An underwater camera sits in a stainless 316 shell. This cap closes the shell's top, carries the camera board and lets the cable out. It works at 30 bar in sea water.

From the shell's top face, on its axis:
- Shell: 70 mm outside, bore 48 H8. Six M3 threads, 7 mm deep, on a 63 mm circle, every 60° from 0°.
- Camera board: two pillars with 5 mm M3 studs, at (12.5, 12.5) and (-12.5, -12.5), on the cap's inner side.
- Cable gland: M12 x 1.5, shank 13 mm, in the middle. It seals with an O-ring under its 17 mm head.
- The camera swings between two arms 73 mm apart.

One per vehicle, 40 a year.

Aluminium against the stainless shell would make a galvanic pair in sea water, so the cap is 316 too. It is round, with a seal that must be true, so it is turned; screw seats and inner threads follow.

A disc 70 across and 6 thick covers the shell and stays inside the 73 mm gap. A spigot 47.95 across and 7 long enters the bore. Its groove, 1.5 mm deep to the bore, squeezes a 2 mm O-ring by 25%. Disc and spigot together are 13 mm thick, which takes the gland's whole shank.

The two M3 threads for the board are blind, drilled 7.25 mm deep from inside. Through holes would be leaks.

The six screw seats are sunk 2 mm and open to the rim. Under each head 4 mm of metal remain, so an M3 x 10 screw goes 6 mm into the shell's 7 mm thread.

CAD program (CadQuery, mm):

```python
"""Camera cap."""

import cadquery as cq

PITCH = {2: 0.4, 3: 0.5, 4: 0.7, 5: 0.8, 6: 1, 8: 1.25, 10: 1.5, 16: 2}
CORE = {2: 1.6, 3: 2.5, 4: 3.3, 5: 4.2, 6: 5, 8: 6.8, 10: 8.5, 16: 14}
CLEAR = {2: 2.4, 3: 3.4, 4: 4.5, 5: 5.5, 6: 6.6, 8: 9}
SLIP = 0.05
NOTCH = 6  # width of the seat of an M3 head, which is open to the rim
CAN_D = 70
CAN_BORE = 48
CAN_CIRCLE = 31.5
TOP_ANGLES = [60 * k for k in range(6)]
TOP_T = 6
TOP_NOTCH = 2
CAN_SPIGOT = 7
CAN_GROOVE = (2.7, 1.5)
MODULE_HOLE = 12.5
CAMERA_GLAND = (12, 1.5)
SPACER_TAP = 6


def groove(r, z, size, play=SLIP):
    """An O-ring groove in a spigot of radius r, listed downward; its depth counts from the bore."""
    width, root = size[0], r + play / 2 - size[1]
    return [(r, z + width / 2), (root, z + width / 2), (root, z - width / 2), (r, z - width / 2)]


def screw_notches(circle, angles, top, depth):
    """Seats for the heads of a ring of screws, open to the rim."""
    return (
        cq.Workplane("XY", origin=(0, 0, top))
        .polarArray(circle + NOTCH / 2, angles[0], 360, len(angles))
        .slot2D(2 * NOTCH, NOTCH)
        .extrude(-depth)
    )


def tapped(size, depth, points, bottom):
    """Blind threads up from the bottom face, drilled two and a half pitches deeper."""
    face = cq.Workplane("XY", origin=(0, 0, bottom)).pushPoints(points)
    thread = face.circle(size / 2).extrude(depth)
    drill = face.circle(CORE[size] / 2).extrude(depth + 2.5 * PITCH[size], combine=False)
    return thread.union(drill)


MODULE_SCREWS = [(-MODULE_HOLE, -MODULE_HOLE), (MODULE_HOLE, MODULE_HOLE)]


def camera_spigot(play=SLIP):
    r = (CAN_BORE - play) / 2
    return [
        (r, 0),
        *groove(r, -CAN_SPIGOT / 2, CAN_GROOVE, play),
        (r, -CAN_SPIGOT + 0.6),
        (r - 0.6, -CAN_SPIGOT),
    ]


section = [
    (CAMERA_GLAND[0] / 2, TOP_T),
    (CAN_D / 2 - 0.8, TOP_T),
    (CAN_D / 2, TOP_T - 0.8),
    (CAN_D / 2, 0.3),
    (CAN_D / 2 - 0.3, 0),
    *camera_spigot(),
    (CAMERA_GLAND[0] / 2, -CAN_SPIGOT),
]

screw_holes = (
    cq.Workplane("XY", origin=(0, 0, -CAN_SPIGOT))
    .polarArray(CAN_CIRCLE, TOP_ANGLES[0], 360, len(TOP_ANGLES))
    .circle(CLEAR[3] / 2)
    .extrude(CAN_SPIGOT + TOP_T)
)

result = (
    cq.Workplane("XZ")
    .polyline(section)
    .close()
    .revolve(360, (0, 0), (0, 1))
    .cut(screw_notches(CAN_CIRCLE, TOP_ANGLES, TOP_T, TOP_NOTCH))
    .cut(screw_holes)
    .cut(tapped(3, SPACER_TAP, MODULE_SCREWS, -CAN_SPIGOT))
)
```
